A drone's camera gimbal rides on four hollow rubber balls. This plate is the fixed one under the balls. Positions are x, y from its centre, for all four signs.

- The balls' necks, 7 mm thick, snap into the plate at (28, 26). Their grooves take a plate 1.5 mm thick, with flanges 11 mm across.
- Two hangers lie on the plate's upper face, across it at y = ±24, and are held by M2.5 screws at (8, 24). Each has a foot 29 mm long in x and 6 mm wide.
- The gimbal's post comes down through the middle, from a second plate above the balls. It measures 13 mm in x and 18 mm in y, and must be free to move by 3 mm every way.
- The suspended gimbal weighs about 0.3 kg.
- Lightness counts, and so does price.
- 2,000 a year.

The balls' grooves fix the thickness at 1.5 mm, and all else lies in the plane, so this is a routed plate. Phenolic laminate is enough: each ball brings 0.75 N, and a limb 7 mm wide that reaches 13.5 mm beyond the hanger bends at 0.75 x 13.5 / 2.6 = 4 MPa.

The body is 34 x 56 mm, which gives both hangers a seat. The window in it is 20 x 26 mm, so the post has 3.5 mm to each side and 4 mm fore and aft before it touches.

Four short limbs run out from beside the hangers to the balls. Each ends in an eye 13 mm across, which leaves 3 mm round the neck's hole and backs the whole flange. The inside corners are rounded, 1.6 mm at the limbs and 3 mm in the window, as the cutter leaves them. The M2.5 holes are 2.7 mm.

The part in CadQuery (millimetres):

```python
"""Lower damper plate."""

from math import atan2, degrees, hypot
import cadquery as cq

CLEAR = {1.6: 1.7, 2: 2.2, 2.5: 2.7, 3: 3.2}  # clearance holes, ISO 273 fine
PLATE_T = 1.5
WINDOW_R = 3
VENT_R = 1.6
HANGER_SCREW_X = 8
DAMPER_X = 28
DAMPER_SPAN = 52
DAMPER_HANGERS = 48
DAMPER_NECK_D = 7
DAMPER_EAR_R = 6.5
LOWER_DAMPER_BODY, POST_WINDOW = (34, 56), (20, 26)
DAMPER_LIMB_W = 7


def four(x, y):
    """Four places, symmetric about both axes."""
    return [(x, y), (-x, y), (-x, -y), (x, -y)]


def slab(width, length, radius):
    return cq.Workplane("XY").rect(width, length).extrude(PLATE_T).edges("|Z").fillet(radius)


DAMPERS = four(DAMPER_X, DAMPER_SPAN / 2)


def damper_plate(body, limb_from):
    """A body with four limbs, each ending in an eye for a rubber ball."""
    plate = slab(*body, WINDOW_R)
    for (x, y), (x0, y0) in zip(DAMPERS, four(*limb_from)):
        limb = (
            cq.Workplane("XY")
            .center((x + x0) / 2, (y + y0) / 2)
            .slot2D(hypot(x - x0, y - y0) + DAMPER_LIMB_W, DAMPER_LIMB_W, degrees(atan2(y - y0, x - x0)))
            .extrude(PLATE_T)
        )
        plate = plate.union(limb)
    plate = plate.union(cq.Workplane("XY").pushPoints(DAMPERS).circle(DAMPER_EAR_R).extrude(PLATE_T))

    # the inside corners at both ends of the limbs, which a router leaves round
    plate = (
        plate.edges("|Z")
        .filter(lambda e: (body[0] - WINDOW_R) / 2 < abs(e.Center().x) < DAMPER_X)
        .fillet(VENT_R)
    )
    return (
        plate.faces(">Z")
        .workplane(origin=(0, 0, 0))
        .pushPoints(DAMPERS)
        .hole(DAMPER_NECK_D)
    )


plate = (
    damper_plate(LOWER_DAMPER_BODY, (DAMPER_X / 3, DAMPER_SPAN / 2 - 6))
    .cut(slab(*POST_WINDOW, WINDOW_R))
    .faces(">Z")
    .workplane(origin=(0, 0, 0))
    .pushPoints(four(HANGER_SCREW_X, DAMPER_HANGERS / 2))
    .hole(CLEAR[2.5])
)

result = plate
```
